Twenty small sensor cases a year need a lid. Each sits on an arm cuff, where sleeves and cables brush past.

Datum: the centre of the case's rim, z up.
- The rim is 26 mm wide. The opening is 30 × 20 mm.
- Two M3 × 25 screws at x = ±19 pass through lid and case into the cuff. The case is 15.6 mm high, and the cuff's threads are 5 mm long.
- Up to two leads leave toward −x in open slots 2.6 mm wide. At y = 4.5 the lead is 2 mm thick and the slot's floor lies 9.85 mm down. At y = −4.5 the lead is 1.5 mm thick and the floor lies 9.6 mm down.

The leads move with every bend of the elbow. None of that may reach the plugs inside, and there is no room for clips.

The screws already press the lid down, so the lid can also hold the leads. Two tongues, 6 mm long and 2 mm wide, reach into the slots at x = −19, beside a screw. They are 8.15 and 8.4 mm deep, which leaves 1.7 mm for the 2 mm lead and 1.2 mm for the 1.5 mm one. Each lead is squeezed by 0.3 mm.

The plate is 46 × 26 mm and 4 mm thick. With the case's 15.6 mm that leaves 5.4 mm of an M3 × 25 for the cuff's thread. A step of 29.4 × 19.4 mm, 1.2 mm deep, finds the opening with 0.3 mm of play all round. The outer edge is chamfered by 0.6 mm, so sleeves slide off.

It is printed in PETG on its outer face, so step and tongues rise from the plate without support.

The model, in FreeCAD:

```python
"""Sensor lid."""

import FreeCAD as App
import Part
from FreeCAD import Vector

CLEAR = {2: 2.4, 3: 3.4, 4: 4.5, 5: 5.5}
SENSOR_LEAD = 2
CABLE_GRIP = 0.3
PLUG_KINDS = {"ZH": (1.5, 3, 3.5, 5.6, 0.73), "PH": (2, 3.9, 4.5, 8, 0.75), "XH": (2.5, 4.9, 5.8, 10, 0.95),  # pitch, ends, depth, mated height, pin hole
              "VH": (3.96, 4, 8.6, 16, 1.7), "XT": (5, 5.2, 5.2, 16, 1.8), "MF": (5.5, 4.1, 5.4, 23, 1.4)}
GAUGE_LEAD = 1.5
SENSOR_SCREWS = 38
SENSOR_CASE, SENSOR_LID, SENSOR_ROOM, MODULE_T = (60, 26, 15.6), (46, 26, 4), (30, 20, 13), 2.4
SENSOR_WAYS = {"ZH5": (4.5, SENSOR_LEAD), "ZH4": (-4.5, GAUGE_LEAD)}  # the module's sockets for the bus and for the gauge: y, lead
SENSOR_WAY_Z = SENSOR_CASE[2] - SENSOR_ROOM[2] + MODULE_T + PLUG_KINDS["ZH"][2] / 2


def pair(spacing):
    return [(-spacing / 2, 0), (spacing / 2, 0)]


def box_under(length, width, height, x=0, y=0):
    """A box centred on x, y with its top at z = 0."""
    return Part.makeBox(length, width, height, Vector(x - length / 2, y - width / 2, -height))


def make_sensor_lid():
    length, width, thickness = SENSOR_LID
    lid = Part.makeBox(length, width, thickness, Vector(-length / 2, -width / 2, 0))
    lid = lid.makeFillet(2, [e for e in lid.Edges if abs(e.CenterOfMass.z - thickness / 2) < 1e-6])
    lid = lid.makeChamfer(0.6, [e for e in lid.Edges if e.CenterOfMass.z > thickness - 1e-6])
    under = [box_under(SENSOR_ROOM[0] - 0.6, SENSOR_ROOM[1] - 0.6, 1.2)]
    for y, lead in SENSOR_WAYS.values():  # tongues that clamp the leads in their ways
        under.append(box_under(6, SENSOR_LEAD, SENSOR_CASE[2] - SENSOR_WAY_Z - lead / 2 + CABLE_GRIP,
                               -(SENSOR_LID[0] + SENSOR_ROOM[0]) / 4, y))
    lid = lid.multiFuse(under).removeSplitter()
    for x, y in pair(SENSOR_SCREWS):
        lid = lid.cut(Part.makeCylinder(CLEAR[3] / 2, thickness + 2, Vector(x, y, -1)))
    return lid


result = make_sensor_lid()
Part.show(result)
```
